A bomb disposal claw has its motor in the open, under the end of a pole. Design the cover that keeps rain and knocks off it. Measure from the cover's front end, which meets a flat plate.

- A round plug, 32.9 mm across, reaches 32 mm in. An O-ring 31 × 1 lies in its 31.4 mm groove, 3 to 4.5 mm from the front.
- The motor follows, 32 mm across and 72 mm long.
- An M4 screw with an 8 mm flat sealing washer enters the plug from below, 12 mm from the front.
- A foam gasket closes the rear end, 117 mm from the front. A 32.9 mm spigot reaches just inside.
- A second tube, 36 mm across, runs parallel, 38.6 mm between centres. A plate bored to suit is bonded round the last 15 mm of both.
- 120 a year; mass hangs 3 m from the user's shoulder.

The O-ring sets the bore: at 33 mm, its 1 mm cord is squeezed into 0.8 mm, or 20%. Tube as delivered isn't round enough for that, so the part is turned inside and out from 6061 tube, then powder coated on the outside only. The bore, both end faces, the washer's seat and the last 15 mm of the outside are masked: a coat is 0.06 mm thick or more, the plug has 0.05 mm of room a side, and the plate's glue must grip metal, not paint.

A 1.5 mm wall makes it 36 mm across. That leaves 2.6 mm to the neighbouring tube, and keeps the weight low at the pole's far end. The motor has 0.5 mm of air all round. The length is 117 mm, with square ends for the front plate and the gasket. Chamfers of 0.4 mm help the O-ring in.

The washer needs a flat seat on a round tube. An 8.5 mm spot face has to go 0.51 mm deep to clean up fully on this diameter; it is cut 0.55 mm deep and leaves 0.95 mm of wall under the washer. The 4.5 mm screw hole goes through that one wall only.

The model, in FreeCAD:

```python
"""Motor tube. z runs back from its front end, and y points down.

HEAD_TUBE_END and TUBE_SCREW_Y count from a point BELL_Y (33 mm) ahead of the front end.
"""

import FreeCAD as App
import Part
from FreeCAD import Vector

CLEAR = {2.5: 2.9, 3: 3.4, 4: 4.5, 5: 5.5, 8: 9}  # ISO 273 medium
LEAD_IN = 0.4
SEAL_SPOT_D = 8.5
HOUSING_R = 23
MOUNT_T = 10
HEAD_TUBE_D = 36
HEAD_TUBE_WALL = 1.5
HEAD_TUBE_END = 150
HEAD_TUBE_BORE = HEAD_TUBE_D - 2 * HEAD_TUBE_WALL
TUBE_SCREW_Y, TUBE_SPOT = 45, 0.55
BELL_Y = HOUSING_R + MOUNT_T
Y = Vector(0, 1, 0)
Z = Vector(0, 0, 1)


def half_section(points):
    """The (radius, z) outline of a turned piece, to revolve about z."""
    corners = [Vector(r, 0, z) for r, z in points]
    return Part.Face(Part.makePolygon(corners + corners[:1]))


def sleeve(outside, bore, length, edge=LEAD_IN):
    """The half section of a ring with its four edges chamfered."""
    a, b = bore / 2, outside / 2
    return half_section([(a + edge, 0), (b - edge, 0), (b, edge), (b, length - edge), (b - edge, length), (a + edge, length), (a, length - edge), (a, edge)])


def drill(shape, at, way, d, depth):
    return shape.cut(Part.makeCylinder(d / 2, depth, at, way))


cover = sleeve(HEAD_TUBE_D, HEAD_TUBE_BORE, HEAD_TUBE_END - BELL_Y).revolve(Vector(0, 0, 0), Z, 360)
for d, depth in ((SEAL_SPOT_D, TUBE_SPOT), (CLEAR[4], 2 * HEAD_TUBE_WALL)):
    cover = drill(cover, Vector(0, HEAD_TUBE_D / 2, TUBE_SCREW_Y - BELL_Y), -Y, d, depth)

result = cover
Part.show(result)
```
